A claw on a subsea arm closes when a hydraulic piston pulls two links, and this part joins the piston to them. Taking the line through the two 12 mm link pins as datum, the pins stand 16 mm to either side of the piston's axis, and the face of the piston, which is 16.5 mm long and has an M14 × 1.5 thread, is 74 mm behind; the rod between runs in a gland of 18.06 mm bore, whose front comes within 17.5 mm of the pins, and the claw's floor round it within 17. The links' bushes are 16 mm wide, the links' ends have a radius of 10.5 mm, the claw's cheeks are 42.4 mm apart, the pull is 23.7 kN in all, the push that opens the claw is 29 kN, and each link may see 17 kN of pull with the claw wide open. Seawater; 30 a year.

Rod and head are one piece. A joint between them would need length, and only 17.5 mm lies between pins and gland.

In the relief of the M14 stud, 11.8 mm wide, 23.7 kN gives 217 MPa. The 18 mm rod sees 93, and 114 from the push. 17-4PH, aged to 860 MPa, takes this in seawater, and its rod can be ground for the seal.

The head is 32 mm wide, 5 mm clear of each cheek. A slot of 16.4 mm through it lets in the links' bushes and leaves two ears of 7.8 mm. Each ear takes half a link's 17 kN; beside the hole, 4 mm of metal on either side gives about 140 MPa. The weakest place is the slot's floor, 5 mm thick and about 30 mm wide, which joins the ears to the rod. Half of the 29 kN push, 3.9 mm out from the slot's wall, bends it to about 450 MPa, half the yield. Sharp inside corners would start cracks there, so they have a radius: 0.5 mm in the slot, no more than the gap between its floor and the links' ends, and 1 mm where the rod meets the head; this radius ends 0.5 mm short of the gland. The holes are 11.98 mm, so the pins press in and the links turn on them. The head's back lies 16 mm behind the pins, 1.5 mm short of the gland and 1 mm short of the claw's floor.

It is turned from bar, its head milled, then hardened and ground.

The part in FreeCAD (millimetres):

```python
"""Crosshead. One piece with the claw's piston rod; along Z, with its pins along Y through z = 0."""

import math
import FreeCAD as App
import Part
from FreeCAD import Vector

TIGHT = 0.02  # a hole that holds a dowel is reamed this much under
LEAD_IN = 0.5
STUD_RELIEF = 3  # behind a rod's thread
SMALL_THREAD = 14
WRIST_L = 138
CLAW_ROD = 18
CLAW_FLOOR = 78.5
CLAW_PISTON_L = 16.5
LINK_PIN = 12
JAW_LINK_R = 10.5
JAW_SLOT = 16.4
EYE_R = 10
CROSSHEAD_Z, CROSSHEAD_W, CROSSHEAD_BACK, CROSSHEAD_SHUT = 16, 32, 16, 31
SLOT_FILLET, ROD_FILLET = 0.5, 1  # inside corners: along the slot's floor, and where the rod meets the head
CLAW_ROD_L = WRIST_L + CROSSHEAD_SHUT - CLAW_FLOOR - CLAW_PISTON_L


def spin(*section):
    """Revolves a section of (diameter, z) points about Z."""
    points = [Vector(d / 2, 0, z) for d, z in section]
    face = Part.Face(Part.makePolygon(points + points[:1]))
    return face.revolve(Vector(0, 0, 0), Vector(0, 0, 1), 360)


def seats(points, way, d, depth):
    """Holes for pins and bushes, with a lead-in."""
    tools = []
    for p in points:
        tools.append(Part.makeCylinder(d / 2, depth, p - way * depth, way))
        tools.append(Part.makeCone(d / 2 - LEAD_IN, d / 2 + LEAD_IN, 2 * LEAD_IN, p - way * (2 * LEAD_IN), way))
    return tools


def stud(thread, shoulder, tip):
    """A threaded rod end, from its tip to its shoulder, with a chamfer and a relief."""
    way = math.copysign(1, shoulder - tip)
    return [(0, tip), (thread - 2, tip), (thread, tip + way), (thread, shoulder - STUD_RELIEF * way), (thread - 2.2, shoulder - STUD_RELIEF * way), (thread - 2.2, shoulder)]


back = CLAW_ROD / 2 + 3
rod = spin(*stud(SMALL_THREAD, -CLAW_ROD_L, 1 - CLAW_ROD_L - CLAW_PISTON_L), (CLAW_ROD - 0.6, -CLAW_ROD_L), (CLAW_ROD, 1 - CLAW_ROD_L), (CLAW_ROD, -CROSSHEAD_BACK), (0, -CROSSHEAD_BACK))

# the flanks run from the corners of the back, tangent to the eyes
run = CROSSHEAD_Z - back
way = math.atan2(CROSSHEAD_BACK, run) - math.asin(EYE_R / math.hypot(run, CROSSHEAD_BACK))
x, z = CROSSHEAD_Z + EYE_R * math.sin(way), -EYE_R * math.cos(way)
y = -CROSSHEAD_W / 2
corner_r, corner_l = Vector(back, y, -CROSSHEAD_BACK), Vector(-back, y, -CROSSHEAD_BACK)
flank_r, flank_l = Vector(x, y, z), Vector(-x, y, z)
top_r, top_l = Vector(CROSSHEAD_Z, y, EYE_R), Vector(-CROSSHEAD_Z, y, EYE_R)
profile = Part.Wire([
    Part.LineSegment(corner_r, flank_r).toShape(),
    Part.Arc(flank_r, Vector(CROSSHEAD_Z + EYE_R, y, 0), top_r).toShape(),
    Part.LineSegment(top_r, top_l).toShape(),
    Part.Arc(top_l, Vector(-CROSSHEAD_Z - EYE_R, y, 0), flank_l).toShape(),
    Part.LineSegment(flank_l, corner_l).toShape(),
    Part.LineSegment(corner_l, corner_r).toShape(),
])
head = Part.Face(profile).extrude(Vector(0, CROSSHEAD_W, 0))
head = head.fuse(rod).removeSplitter()

# on the head's back, round the rod
rim = [e for e in head.Edges if isinstance(e.Curve, Part.Circle) and abs(e.CenterOfMass.z + CROSSHEAD_BACK) < 1e-4]
head = head.makeFillet(ROD_FILLET, rim)

slot = Part.makeBox(60, JAW_SLOT, JAW_LINK_R + 0.5 + EYE_R + 1, Vector(-30, -JAW_SLOT / 2, -JAW_LINK_R - 0.5))
slot = slot.makeFillet(SLOT_FILLET, [e for e in slot.Edges if e.BoundBox.XLength > 59])
head = head.cut(slot)

for tool in seats([Vector(side * CROSSHEAD_Z, CROSSHEAD_W / 2, 0) for side in (-1, 1)], Vector(0, 1, 0), LINK_PIN - TIGHT, CROSSHEAD_W):
    head = head.cut(tool)

result = head.removeSplitter()
Part.show(result)
```
